- Links one code dial of a padlock to the shaft that the code blocks. Three per lock, 900,000 a year.
- Datum: middle of the dial, z up its axis, mm.
- Dial: bore Ø6.4; ten slots 36° apart, 1.2 wide, out to radius 3.8, from its top face at z 1.8 down to z 0.2, mouths flared to 1.7. It floats 0.25 up and down.
- The sleeve turns with the dial. Lifted 1.8 it lets the dial go, and a spring meshes it again.
- Shaft: Ø2.4, with a lug 1.4 wide reaching radius 2.0, bottom at z 3.1. The lug may pass 2 down at one position only; elsewhere it must stop within about 0.3, under 80 N.
- Sleeves stand on each other at 6.6 pitch. The lowest stands at z −3.8 round a pilot Ø4.5, 2.2 high; a spring Ø5.4 presses on the top one.
- Greased.

The lug needs a floor with one opening, and the dial needs a clutch that parts when lifted. One zinc die casting does both, with tube, teeth and gap all along the pull.

The top stands at z 2.8, 0.3 mm under the lug. Below it a 1.5 mm web closes the 4.6 mm bore, except for the shaft's hole and a gap 1.8 mm wide. The tube runs down to z −3.8, so each sleeve is 6.6 mm long and the stack needs no spacers.

Five teeth hang under a 7.4 mm flange and fit the ten slots at every digit. They reach 1.3 mm into the dial, so a lift of 1.8 mm clears them by 0.5 mm, or 0.25 mm with the dial floated up. They are 0.85 mm wide with pointed ends, which find the flared slots when a dial stands slightly off. A small flat on the flange keeps the gate's stub inside its circle.

CAD program (CadQuery, mm):

```python
"""Sleeve. Origin in the middle of its dial; the gap lies toward +x."""

from math import radians, sqrt, tan
import cadquery as cq

PLAY = 0.1  # a side, on all that slides or turns
FIT = 2 * PLAY
SPARE = 0.3  # margin where the tolerances of several pieces add up
DIAL_PITCH = 6.6
DIAL_H = 3.6
SLEEVE_D, SLEEVE_BORE, SLEEVE_TOP, WEB_T, GAP_W = 6.2, 4.6, 2.8, 1.5, 1.8
FLANGE_D, FLANGE_T, ROOT_R, SLEEVE_DRAFT = 7.4, 0.8, 0.25, 1
TEETH, TOOTH_W, TOOTH_MESH = 5, 0.85, 1.3
TOOTH_TIP = 0.2
TOOTH_ANGLE = 35
GATE_FLAT = 0.3  # keeps the gate's stub inside the flange's circle
SHAFT_D = 2.4


def tooth():
    """One of the pointed teeth under a sleeve's flange."""
    tip, point = DIAL_H / 2 - TOOTH_MESH, (TOOTH_W - TOOTH_TIP) / 2 / tan(radians(TOOTH_ANGLE))
    half = [(TOOTH_TIP / 2, tip), (TOOTH_W / 2, tip + point), (TOOTH_W / 2, SLEEVE_TOP - FLANGE_T)]
    return (
        cq.Workplane("YZ", origin=(SLEEVE_D / 2 - SPARE, 0, 0))
        .polyline(half + [(-y, z) for y, z in half[::-1]])
        .close()
        .extrude((FLANGE_D - SLEEVE_D - FIT) / 2 + SPARE)
    )


foot, under, web = SLEEVE_TOP - DIAL_PITCH, SLEEVE_TOP - FLANGE_T, SLEEVE_TOP - WEB_T
r, bore, hole = SLEEVE_D / 2, SLEEVE_BORE / 2, SHAFT_D / 2 + PLAY
lean = (web - foot) * tan(radians(SLEEVE_DRAFT))

# Half section in radius and z, its two root corners rounded
corners = [
    (bore + lean, foot), (r - lean / 2, foot), (r, under), (FLANGE_D / 2, under),
    (FLANGE_D / 2, SLEEVE_TOP), (hole, SLEEVE_TOP), (hole, web), (bore, web),
]
section = (
    cq.Sketch()
    .polygon(corners + corners[:1])
    .vertices(
        cq.selectors.NearestToPointSelector((r, under, 0))
        + cq.selectors.NearestToPointSelector((bore, web, 0))
    )
    .fillet(ROOT_R)
    .reset()
)
sleeve = cq.Workplane("XZ").placeSketch(section).revolve(360, (0, 0, 0), (0, 1, 0))

for i in range(TEETH):
    sleeve = sleeve.union(tooth().rotate((0, 0, 0), (0, 0, 1), i * 360 / TEETH))

# The flat at the gate
sleeve = sleeve.cut(
    cq.Workplane("YZ", origin=(GATE_FLAT - FLANGE_D / 2, 0, 0))
    .rect(2 * FLANGE_D, 2 * DIAL_PITCH)
    .extrude(-2 * GATE_FLAT)
)

# The gap that lets the shaft's lug through
gap_x = sqrt(bore**2 - (GAP_W / 2) ** 2)
sleeve = sleeve.cut(
    cq.Workplane("XY", origin=(0, 0, SLEEVE_TOP))
    .moveTo(0, -GAP_W / 2)
    .lineTo(gap_x, -GAP_W / 2)
    .threePointArc((bore, 0), (gap_x, GAP_W / 2))
    .lineTo(0, GAP_W / 2)
    .close()
    .extrude(-2 * WEB_T)
)

result = sleeve
```
